A removable GPS mast on a small aircraft needs a socket on the 1.6 mm thick deck. From the mast's axis at deck level, four M2.5 screws pass the deck at x ±6.5, y ±10. The deck ends 16 mm to the right and 16 mm ahead, and a receiver stands 16 mm to the left. The mast's lower fitting has a 7.9 mm spigot, 10 mm long, and a shoulder 11.5 mm across that must rest 17 mm above the deck. It has to come out for transport with one small key. Someone may knock the GPS with 5 N, 170 mm above the deck. One piece a year is enough.

The knock makes 5 x 170 = 850 N mm at the deck. Tipping about the flange's edge, the two far screws lie 19 mm away and share 45 N, which is little. What matters more is a thread that survives repeated loosening, so I choose 6061-T6 aluminium, milled from square bar and anodised.

A 14 mm square block, 17 mm high, stands on a 25 x 27 x 2.5 mm flange that stays inside the room on every side. The screws lie in front of and behind the block, where their heads just clear it. The bore is 8 mm wide and 10.5 mm deep, so the spigot's shoulder seats before its end touches.

One M3 set screw enters from the side, 12 mm up. The wall there is 3 mm, the length of a short set screw, so nothing stands out.

The part in FreeCAD (millimetres):

```python
"""Mast foot."""

import FreeCAD as App
import Part
from FreeCAD import Vector

M2_5_CLEAR = 2.7
MAST_FLANGE, MAST_FLANGE_T, MAST_FLANGE_R = (25, 27), 2.5, 3
MAST_BLOCK, MAST_BLOCK_H, MAST_BLOCK_R, MAST_EDGE = 14, 17, 1.5, 0.5
SPIGOT_BORE = 8
SPIGOT_L = 10
SPIGOT_ROOM = 0.5
BLOCK_SET_Z = 12
MAST_FLANGE_HOLES = [(x, y) for x in (-6.5, 6.5) for y in (-10, 10)]  # from the mast's axis


def rounded_box(length, width, height, radius):
    box = Part.makeBox(length, width, height, Vector(-length / 2, -width / 2, 0))
    return box.makeFillet(radius, [e for e in box.Edges if e.BoundBox.ZLength > height / 2])


flange = rounded_box(*MAST_FLANGE, MAST_FLANGE_T, MAST_FLANGE_R)
block = rounded_box(MAST_BLOCK, MAST_BLOCK, MAST_BLOCK_H, MAST_BLOCK_R)
top_edges = [e for e in block.Edges if e.CenterOfMass.z > MAST_BLOCK_H - 0.01]
block = block.makeChamfer(MAST_EDGE, top_edges)
foot = flange.fuse(block).removeSplitter()

spigot_depth = SPIGOT_L + SPIGOT_ROOM
foot = foot.cut(Part.makeCylinder(SPIGOT_BORE / 2, spigot_depth, Vector(0, 0, MAST_BLOCK_H - spigot_depth)))
foot = foot.cut(Part.makeCone(SPIGOT_BORE / 2, SPIGOT_BORE / 2 + MAST_EDGE, MAST_EDGE,
                              Vector(0, 0, MAST_BLOCK_H - MAST_EDGE)))
for x, y in MAST_FLANGE_HOLES:
    foot = foot.cut(Part.makeCylinder(M2_5_CLEAR / 2, MAST_FLANGE_T, Vector(x, y, 0)))
foot = foot.cut(Part.makeCylinder(1.5, MAST_BLOCK, Vector(0, 0, BLOCK_SET_Z), Vector(1, 0, 0)))  # M3 set screw

result = foot.removeSplitter()
Part.show(result)
```
